- Lower half of a robot's head shell. It turns 60° each way with the head.
- Datum: the neck's axis and the underside of the head's metal bracket, from which this part hangs.
- Bracket: 3 mm thick, with 4.2 mm holes at ±58 mm across and ±24 mm fore and aft; screws from above.
- Neck sleeve: a flange 56 mm across, just under the bracket.
- A fixed collar ends 23 mm below the datum, radius 85 mm. The gap must be too small for a finger.
- Upper half: meets this one 85 mm above the datum, 292 mm wide and 300 mm deep.
- Ear discs, 84 mm across, centred on that seam 155 mm to each side, cover speakers.
- Visor, 1.5 mm thick: bonded to the upper half and lifts off with it. Its lower edge is 56 mm above the datum.
- Two microphones, 32 mm either side of the middle, 26 mm up.
- Load: its own weight and a visitor's touch. 300 a year.

Bosses inside and curved faces outside call for injection moulding, here in ABS with 3 mm walls, painted. The tool opens upward and downward. The face and both ears have recesses across that direction, so it needs three slides.

Four bosses, 7.5 mm across and 18 mm high, rise from the floor to the bracket, and tapping screws pull the chin up against it. The floor's underside ends 21 mm below the datum, 2 mm above the collar. A 60 mm hole passes the sleeve's flange with 2 mm all round.

The visor must lift away with the upper half, so its rebate here is 0.35 mm deeper than the visor and isn't bonded. Each ear has the lower half of a seat 1 mm deep for its disc, and of a 52 mm opening for the sound.

The microphones hear through 4 mm holes. They lie in a recess 82 × 14 mm and 0.7 mm deep, which reads as a mouth.

The model, in CadQuery:

```python
"""Chin. z = 0 is the floor under the robot, so the brief's datum lies at z = 1300 (SLEEVE_TOP); the face looks toward -y."""

import math
import cadquery as cq


def sin(a):
    return math.sin(math.radians(a))


def cos(a):
    return math.cos(math.radians(a))


def tan(a):
    return math.tan(math.radians(a))


WALL = 3
NECK_HOLE = 60
HEAD_Z, CHIN_Z, HEAD_A, HEAD_B, HEAD_FULL = 1385, 1279, 146, 150, 2.7  # heights of seam and underside, the plan
CROWN_ROWS = [(1434, 144, 148, 0), (1466, 135, 139, 0.15)]
CHIN_ROWS = [(CHIN_Z, 88, 88, 1), (1294, 126, 129, 0.3), (1299, 138, 142, 0.15), (1313, 140, 144, 0.1), (1338, 144, 148, 0), (HEAD_Z + 6, HEAD_A + 0.2, HEAD_B + 0.2, 0)]
EAR_X = 155
EAR_R = 62
EAR_DISC = 84
EAR_SEAT = 1
EAR_MOUTH = 52
VISOR_LOW, VISOR_HIGH, VISOR_END, VISOR_T, VISOR_LAP = 1356, 1438, -85, 1.5, 5
MIC_X, MIC_Z, MIC_D = 32, 1326, 4
MOUTH_W, MOUTH_H, MOUTH_DEEP = 82, 14, 0.7  # the shallow recess in which the microphones' holes lie
VISOR_PLAY = 0.35  # over the chin's lap, from which the visor lifts with the crown
BOSS_D = 7.5
PILOT = 2.9
SLEEVE_TOP = 1300
CHIN_HOLES = [(x, y) for x in (58, -58) for y in (24, -24)]


def box(x0, x1, y0, y1, z0, z1):
    return cq.Workplane(obj=cq.Solid.makeBox(x1 - x0, y1 - y0, z1 - z0, cq.Vector(x0, y0, z0)))


def slab(z0, z1):
    return box(-500, 500, -500, 500, z0, z1)


def rod(d, start, end, draft):
    """A cone that widens from start by its draft."""
    start = cq.Vector(*start)
    way = cq.Vector(*end) - start
    return cq.Workplane(obj=cq.Solid.makeCone(d / 2, d / 2 + way.Length * tan(draft), way.Length, start, way))


def full_plan(n, count=40):
    """A plan between an ellipse (n = 2) and a rectangle."""
    plan = []
    for k in range(count):
        x, y = -sin(360 * k / count), cos(360 * k / count)
        r = (abs(x) ** n + abs(y) ** n) ** (1 / n)
        plan.append((x / r, y / r))
    return plan


def hoop_of(row, plan):
    z, a, b, roundness = row
    hoop = []
    for x, y in plan:
        f = 1 - roundness + roundness / math.hypot(x, y)
        hoop.append((a * x * f, b * y * f, z))
    return hoop


def eased(rows, plan, count):
    """Rows at even steps on the smooth curve that the given ones guide."""
    def mix(a, b, f):
        return [u + (v - u) * f for u, v in zip(a, b)]

    for _ in range(7):
        rows = [rows[0], *[mix(a, b, f) for a, b in zip(rows, rows[1:]) for f in (0.25, 0.75)], rows[-1]]
    hoops = [hoop_of(row, plan) for row in rows]
    run = [0]
    for a, b in zip(hoops, hoops[1:]):
        run.append(run[-1] + sum(map(math.dist, a, b)))
    steps = []
    for k in range(count):
        s = run[-1] * k / count
        i = sum(r <= s for r in run) - 1
        steps.append(mix(rows[i], rows[i + 1], (s - run[i]) / (run[i + 1] - run[i])))
    return [*steps, rows[-1]]


def knots(rows, plan, count):
    """The points that a skin passes through, hoop by hoop, each with its outward normal."""
    net = [[cq.Vector(*p) for p in hoop_of(row, plan)] for row in eased(rows, plan, count)]
    hoops = []
    for i, hoop in enumerate(net):
        below, above = net[max(i - 1, 0)], net[min(i + 1, count)]
        normals = [(hoop[(j + 1) % len(hoop)] - hoop[j - 1]).cross(above[j] - below[j]).normalized() for j in range(len(hoop))]
        out = math.copysign(1, normals[0].y)
        hoops.append([(p, n * out) for p, n in zip(hoop, normals)])
    return hoops


def skin(rows, plan, count, wall=0, floor=None):
    """A smooth upright solid, or the room that lies one wall inside it; floor sets the height of its flat lower end."""
    hoops = []
    for i, hoop in enumerate(knots(rows, plan, count)):
        points = [p - n * wall for p, n in hoop]
        if i in (0, count):
            level = (None if i else floor) or sum(p.z for p in points) / len(points)
            points = [cq.Vector(p.x, p.y, level) for p in points]
        edge = cq.Edge.makeSpline(points, periodic=True, parameters=list(range(len(points) + 1)))
        hoops.append(cq.Wire.assembleEdges([edge]))
    return cq.Workplane(obj=cq.Solid.makeLoft(hoops))


def visor_body(wall=0):
    return skin([*CHIN_ROWS[3:5], (HEAD_Z, HEAD_A, HEAD_B, 0), *CROWN_ROWS], full_plan(HEAD_FULL), 16, wall)


def head_skin(wall=0):
    return skin(CHIN_ROWS, full_plan(HEAD_FULL), 24, wall, floor=CHIN_Z + wall)


def ear_face(side, x=EAR_X):
    return cq.Plane(origin=(side * x, 0, HEAD_Z), xDir=(0, side, 0), normal=(side, 0, 0))


def head_body(wall=0):
    top = -wall - (0.5 if wall else 0)
    corner = (EAR_R - wall, -3 - wall)
    profile = (
        cq.Sketch()
        .polygon([(0, -45), (EAR_R + 20 - wall, -45), corner, (EAR_DISC / 2 + 2, top), (0, top), (0, -45)])
        .vertices(cq.selectors.NearestToPointSelector((*corner, 0)))
        .fillet(9 - wall)
        .reset()
    )
    ear = cq.Workplane("XZ").placeSketch(profile).revolve(360, (0, 0, 0), (0, 1, 0)).val()
    lean = cq.Location((0, 0, 0), (1, 0, 0), 1 if wall else 0)  # the core's draft behind the ear
    body = head_skin(wall)
    for side in (1, -1):
        body = body.union(cq.Workplane(obj=ear.moved(cq.Location(ear_face(side)) * lean)))
    return body


def head_outside():
    return (
        head_body()
        .cut(slab(HEAD_Z + WALL, HEAD_Z + 120))
        .edges()
        .filter(lambda e: e.geomType() == "BSPLINE" and abs(e.Center().x) > EAR_R and abs(e.Center().y) < 10)
        .fillet(WALL / 2)  # where the ears meet the skin
        .cut(rod(NECK_HOLE, (0, 0, CHIN_Z + 2 * WALL), (0, 0, CHIN_Z - 1), 1))
    )


def head_room():
    room = head_body(WALL).union(slab(HEAD_Z, HEAD_Z + 120))
    for x, y in CHIN_HOLES:  # bosses that hang the chin under the head bracket
        post, pilot = boss(x, y, SLEEVE_TOP, CHIN_Z + WALL)
        room = room.cut(post).union(pilot)
    return room


def mouth():
    return (
        cq.Workplane("XZ", origin=(0, -130, MIC_Z))
        .slot2D(MOUTH_W, MOUTH_H)
        .extrude(40)
        .cut(head_skin(MOUTH_DEEP))
    )


def visor_slide():
    """The visor's rebate and opening."""
    return (
        box(-150, 150, -200, VISOR_END, VISOR_LOW, VISOR_HIGH)
        .cut(visor_body(VISOR_T + VISOR_PLAY))
        .union(box(-150, 150, -200, VISOR_END, VISOR_LOW + VISOR_LAP, VISOR_HIGH - VISOR_LAP))
    )


def ear_slide(side):
    """The seat of an ear disc and the speaker's mouth."""
    seat = ear_face(side, EAR_X - EAR_SEAT)
    return (
        cq.Workplane(seat)
        .circle(EAR_DISC / 2 + 0.2)
        .extrude(50)
        .union(cq.Workplane(seat).circle(EAR_MOUTH / 2).extrude(6, both=True))
    )


def boss(x, y, seat, wall):
    """A screw boss from its seat to the inside of a wall, and its pilot hole, cored down to that wall."""
    way = math.copysign(1, wall - seat)
    return rod(BOSS_D, (x, y, seat), (x, y, wall + 4 * way), 0.6), rod(PILOT, (x, y, seat - way), (x, y, wall), -0.5)


mics = (
    cq.Workplane("XZ", origin=(0, -135, MIC_Z))
    .pushPoints([(MIC_X, 0), (-MIC_X, 0)])
    .circle(MIC_D / 2)
    .extrude(35)
)

half = head_outside()
for room in (head_room(), visor_slide(), mouth(), mics, ear_slide(1), ear_slide(-1)):
    half = half.cut(room)

result = half
```
